This frame borders two 150 mm drive bays, centred at x ±98.5, in a rack box's front; its edges show between black covers, it must be earthed, and a 100 N lean may reach it. From centreline (x), front face (y) and underside (z), it meets bay-wall flanges at y 5 with M3 threads at x ±15.7/±181.4, z 10/78; side walls at x ±219 with M3 screws at y 28, z 79; and snap hooks 17.6 wide at x 0/±196, passing it top and bottom, the top ones catching in it at y 21–26. At x 0 sit a 6 mm square switch at z 20.5, 3 mm lamps at z 38/46 and their board's M3 standoffs at z 9.5/57.5. The lid, 1 mm thick with its top at z 88, starts at y 76, but at y 70.7 for x ±11–22, and has three tongues, at x -9.5 to 9.5 and ±187.5–217, reaching forward to y 63.5 underneath; 2,000 a year.

One folded sheet forms a top strip and three legs, so the bays stay open down to the floor and trays can slide in. The legs lie on the bay-wall flanges, which take a lean on the front. M3 screws pass through 4 mm holes, and the side flanges have 0.3 mm of play in the box, so bend errors don't force it.

The strip runs forward over each bay to y 0.3. Behind, it steps down by one thickness between y 70.5 and 76 into a ledge that carries the lid's front edge flush. The lid's tongues wedge under the strip between and beside the ledges.

Because it is painted anyway, plain 1 mm DC01 steel serves. It is turret punched, folded and powder coated black. Contact faces, screw seats and clinch holes are masked for the earth path. They stay bare steel, which a dry room allows.

The model, in CadQuery:

```python
"""Front frame."""

import math

import cadquery as cq

T, EAR_T = 1, 2
MID = T / 2
FLOAT_D = 4
CLINCH_M3 = 4.2
H = 88
BODY_W = 440
SIDE_X = BODY_W / 2
FLOOR_Y = 9
EAR_Y = 6
EAR_SCREW = (28, 79)
LEG_Y, STRIP_END, STRIP_Y = EAR_Y - EAR_T, 70, 76  # the front frame's face; its rear edge at the cover's tongues, and between them
RAMP = 5.5
LEDGE_END = 86
FRAME_PLAY = 0.3
FLANGE = 13  # of the inner walls
RELIEF = 1.5
BAY_X, BAY_W = 98.5, 150
BAY_OUT = BAY_X + BAY_W / 2
HOOK_X, WINDOW_W, WINDOW_Y, WINDOW_L = 196, 18, 21, 5  # windows that the snap hooks catch in
BUTTON_Z = 20.5
SWITCH_HOLE = 9.5
LAMP_ZS = (38, 46)
DRIVE_W = 146
DRIVE_PLAY = 0.25
TRAY_W = DRIVE_W + 2 * (DRIVE_PLAY + T)
TRAY_PLAY = 0.6
PANEL_BOARD_Z = 33.5
PANEL_BOARD_HOLES = 48
SIDES = (-1, 1)
ON_Z = (True, True, False)

GUIDE = TRAY_W / 2 + TRAY_PLAY
LEG_SEATS = [(bay * BAY_X + s * (GUIDE + 8), H / 2 + t * 34) for bay in SIDES for s in SIDES for t in SIDES]
PANEL_BOARD_SEATS = [(0, PANEL_BOARD_Z + s * PANEL_BOARD_HOLES / 2) for s in SIDES]
HOOK_XS = (-HOOK_X, 0, HOOK_X)


def holes(seats, d):
    """Cutters for holes through the front wall, at (x, z)."""
    return cq.Workplane("XZ", origin=(0, LEG_Y, 0)).pushPoints(seats).circle(d / 2).extrude(-T)


def bay_strip(x):
    """The strip over a bay, with its step down to the ledge."""
    step = STRIP_Y - RAMP
    lean = MID * math.tan(math.atan(T / RAMP) / 2)
    near = cq.selectors.NearestToPointSelector
    return (
        cq.Workplane("YZ", origin=(x, 0, 0))
        .polyline([
            (0.3, H), (step + lean, H), (STRIP_Y + lean, H - T), (LEDGE_END, H - T),
            (LEDGE_END, H - 2 * T), (STRIP_Y - lean, H - 2 * T), (step - lean, H - T), (0.3, H - T),
        ])
        .close()
        .extrude(BAY_W / 2 - RELIEF, both=True)
        .edges(near((x, step + lean, H)) + near((x, STRIP_Y - lean, H - 2 * T)))
        .fillet(2 * T)
        .edges(near((x, step - lean, H - T)) + near((x, STRIP_Y + lean, H - T)))
        .fillet(T)
    )


# top strip with its side flanges
x, length = SIDE_X - T - FRAME_PLAY, STRIP_END - FLOOR_Y
top = cq.Workplane(origin=(0, FLOOR_Y, H - 15))
frame = (
    top.box(2 * x, length, 15, centered=(True, False, False))
    .edges("|Y and >Z").fillet(2 * T)
    .cut(
        top.box(2 * (x - T), length, 15 - T, centered=(True, False, False))
        .edges("|Y and >Z").fillet(T)
    )
)

# front wall, bent back into the strip
wall_w = 2 * (SIDE_X - 4.5)
wall = (
    cq.Workplane(origin=(0, LEG_Y, MID))
    .box(wall_w, FLOOR_Y - LEG_Y, H - MID, centered=(True, False, False))
    .edges("|X and >Z and <Y").fillet(2 * T)
    .cut(
        cq.Workplane(origin=(0, LEG_Y + T, MID))
        .box(wall_w, FLOOR_Y - LEG_Y - T, H - T - MID, centered=(True, False, False))
        .edges("|X and >Z and <Y").fillet(T)
    )
)
ears = cq.Workplane(origin=(0, LEG_Y + MID, MID)).box(BODY_W, T, H - 3 - MID, centered=ON_Z)
bays = (
    cq.Workplane(origin=(0, 0, H / 2))
    .pushPoints([(s * BAY_X, 0) for s in SIDES])
    .box(BAY_W, 2 * (EAR_Y + T), H)
)
frame = frame.union(wall).union(ears).cut(bays)

for s in SIDES:  # the strip runs on over each bay, and steps down behind it as a ledge for the cover
    tongue = (
        cq.Workplane(origin=(s * (BAY_OUT + FLANGE / 2), STRIP_END, H - MID))
        .box(FLANGE - 1, 2 * (STRIP_Y - 0.7 - STRIP_END), T)
    )
    frame = frame.union(bay_strip(s * BAY_X)).union(tongue)

hook_gaps = (  # the hooks pass here
    cq.Workplane("XZ")
    .pushPoints([(x, z) for x in HOOK_XS for z in (-1, H)])
    .box(WINDOW_W, 10, 2 * (EAR_Y + T))
)
windows = (
    cq.Workplane(origin=(0, WINDOW_Y + WINDOW_L / 2, H))
    .pushPoints([(x, 0) for x in HOOK_XS])
    .box(WINDOW_W, WINDOW_L, 2 * T)
)
ear_holes = cq.Workplane("YZ").center(*EAR_SCREW).circle(CLINCH_M3 / 2).extrude(SIDE_X, both=True)

frame = (
    frame.cut(hook_gaps)
    .cut(windows)
    .cut(holes(PANEL_BOARD_SEATS, CLINCH_M3))
    .cut(holes([(0, BUTTON_Z)], SWITCH_HOLE))
    .cut(holes([(0, z) for z in LAMP_ZS], 5))
    .cut(holes(LEG_SEATS, FLOAT_D))
    .cut(ear_holes)
)

result = frame
```
